One base corner of the satellite bears 113 N at launch and houses the sprung pin that works a micro switch. Depths count inward from the 1.5 mm base plate's outer face, on the pin's axis, 4.25 mm inside both rail faces; the hard-anodised bearing end is at −6.75. The pin has a 3.85 mm collar, 2.25 mm long and level with that end when free, and a 1.95 mm stem. It must stop after 3.4 mm. A 4 mm clip on its stem, bearing on this part at depth 5.5, keeps it in. Its spring, 2.8 mm wide, fills 7.5 mm behind the collar. The switch, 5.8 mm wide, is centred on the corner's diagonal, with two screw holes 6.5 mm apart, centred 11.8 mm inward at depth 16.6. The plate is open for 8.7 mm from the rail faces and has a countersunk M3 hole 11.7 mm down the diagonal. The rail, an angle of 1.2 mm sheet, ends at depth 1.5. Beyond depth 16.1, stay within 7 mm of the diagonal; stop before 23.3. Three yearly.

Pin and switch lever must meet within tenths of a millimetre, so I make foot, pin housing and switch mount as one piece, milled from 6061-T6 and hard anodised.

Three bores are cut in one set-up, which keeps them in line. The first is 4 mm wide and 5.65 mm deep, the collar's length plus its travel, so its shoulder is the stop. The second, 3.1 mm, runs to 9.75 mm and seats the spring. The last 2.5 mm are bored to 2 mm and guide the stem. Bores and threads are plugged for the anodising: a 0.05 mm coat would narrow the stem's bore by 0.05 mm, which is all its play.

A lug 4 mm thick lies on the plate's inner face and takes an M3 screw. From it a 4 mm upstand rises to a depth of 19 mm. Its face stands 2.9 mm off the diagonal, half the switch's width, so the lever lies over the pin. Its back is 6.9 mm off, inside the 7 mm allowed. Two M2 threads go right through it. The 8.5 mm square body fills the open corner and stands on the rail.

The part in build123d (millimetres):

```python
"""Switch foot."""

from math import acos, atan2, cos, dist, radians, sin, sqrt, tan
from build123d import *

SIDE = 100
LENGTH = 113.5
RAIL = 8.5
HALF = SIDE / 2
FOOT_AT = HALF - RAIL / 2
FOOT_HIGH = (LENGTH - SIDE) / 2
CORNER_AT = 37.5
HEAD_ROOM = 0.6  # widens the mouth of the lug's M3 hole for the foot of the screw's countersunk head
PLATE = 1.5
FOOT_R = 1.2
FOOT_CHAMFER = 0.5
LUG, LUG_R, LUG_NOSE_R = 4, 4, 2.8
LUG_SCREW = (FOOT_AT - CORNER_AT) * sqrt(2)
LUG_FACE = PLATE + LUG
PIN_STROKE = 3
PIN_BORE = 4
PIN_COLLAR = 2.25
STEM_BORE = 2
PIN_TIP = 1.5
PIN_TRAVEL = PIN_STROKE + 0.4  # it goes in past flush, so that the foot bears the dispenser's push
SPRING_BORE = 3.1
SPRING_FITTED = 7.5
PIN_TAIL = 1.5
SWITCH_WIDE = 5.8
SWITCH_HOLES = 6.5
LEVER_PIVOT = (-5.2, 5.7)
LEVER_REACH = 17
LEVER_THICK = 0.3
LEVER_FREE = 12
SWITCH_BACK = LEVER_REACH + LEVER_PIVOT[0]
UPSTAND, UPSTAND_LONG, UPSTAND_TOP, UPSTAND_R = 4, 11.8, 19, 1


def lever_height(angle, pin):
    """How far the flat end of a pin of that diameter, on which the lever bears, lies from the switch's screws toward the plate."""
    return LEVER_PIVOT[1] + (LEVER_REACH + pin / 2) * tan(radians(angle)) + LEVER_THICK / 2 / cos(radians(angle))


DEPLOY_SWITCH_AT = LUG_FACE + PIN_TAIL + lever_height(LEVER_FREE, PIN_TIP)
UPSTAND_SCREWS = [Pos(way * SWITCH_HOLES / 2 - SWITCH_BACK, -SWITCH_WIDE / 2, DEPLOY_SWITCH_AT) * Rot(-90, 0, 0) for way in (-1, 1)]
BOTTOM = (Align.CENTER, Align.CENTER, Align.MIN)


def block_outline():
    with BuildSketch() as block:
        RectangleRounded(RAIL, RAIL, FOOT_R, rotation=45)
    return block.sketch


def upstand_outline():
    with BuildSketch() as upstand:
        with Locations((-SWITCH_BACK, -(SWITCH_WIDE + UPSTAND) / 2)):
            RectangleRounded(UPSTAND_LONG, UPSTAND, UPSTAND_R)
    return upstand.sketch


def lug_outline(upstand):
    """A taut line round circles (x, y, radius); the lug lies along -x, on the plate's diagonal."""
    far, near, side = -SWITCH_BACK - UPSTAND_LONG / 2, -SWITCH_BACK + UPSTAND_LONG / 2, UPSTAND_R - SWITCH_WIDE / 2 - UPSTAND
    circles = [(0, 0, LUG_NOSE_R), *([(far + LUG_R, 0, LUG_R), (far + UPSTAND_R, side, UPSTAND_R), (near - UPSTAND_R, side, UPSTAND_R)] if upstand else [(-LUG_SCREW, 0, LUG_R)])]
    tangents = []
    for a, b in zip(circles, circles[1:] + circles[:1]):
        normal = atan2(b[1] - a[1], b[0] - a[0]) - acos((a[2] - b[2]) / dist(a[:2], b[:2]))
        tangents.append([(x + r * cos(normal), y + r * sin(normal)) for x, y, r in (a, b)])
    with BuildSketch() as lug:
        with BuildLine():
            for line, after in zip(tangents, tangents[1:] + tangents[:1]):
                straight = Line(*line)
                TangentArc(line[1], after[0], tangent=straight % 1)
        make_face()
    return lug.sketch


def lugged_foot(upstand=False):
    """Fills an open corner of the base plate and is screwed from outside through its lug; z points into the cube."""
    with BuildPart() as foot:
        extrude(Pos(0, 0, -FOOT_HIGH) * block_outline(), amount=FOOT_HIGH + PLATE)
        chamfer(foot.edges().group_by(Axis.Z)[0], FOOT_CHAMFER)
        extrude(Pos(0, 0, PLATE) * lug_outline(upstand), amount=LUG, dir=(0, 0, 1))
        with Locations(Pos(-LUG_SCREW, 0, PLATE) * Rot(180, 0, 0)):
            CounterSinkHole(3 / 2, (3 + HEAD_ROOM) / 2, LUG, 90)  # M3
    return foot.part


with BuildPart() as foot:
    add(lugged_foot(upstand=True))
    extrude(Pos(0, 0, LUG_FACE) * upstand_outline(), amount=UPSTAND_TOP - LUG_FACE)
    with Locations(*UPSTAND_SCREWS):
        Hole(2 / 2, UPSTAND)  # M2
    Hole(STEM_BORE / 2)
    with Locations((0, 0, -FOOT_HIGH)):
        Cylinder(SPRING_BORE / 2, PIN_COLLAR + SPRING_FITTED, align=BOTTOM, mode=Mode.SUBTRACT)
        Cylinder(PIN_BORE / 2, PIN_COLLAR + PIN_TRAVEL, align=BOTTOM, mode=Mode.SUBTRACT)

result = foot.part
```
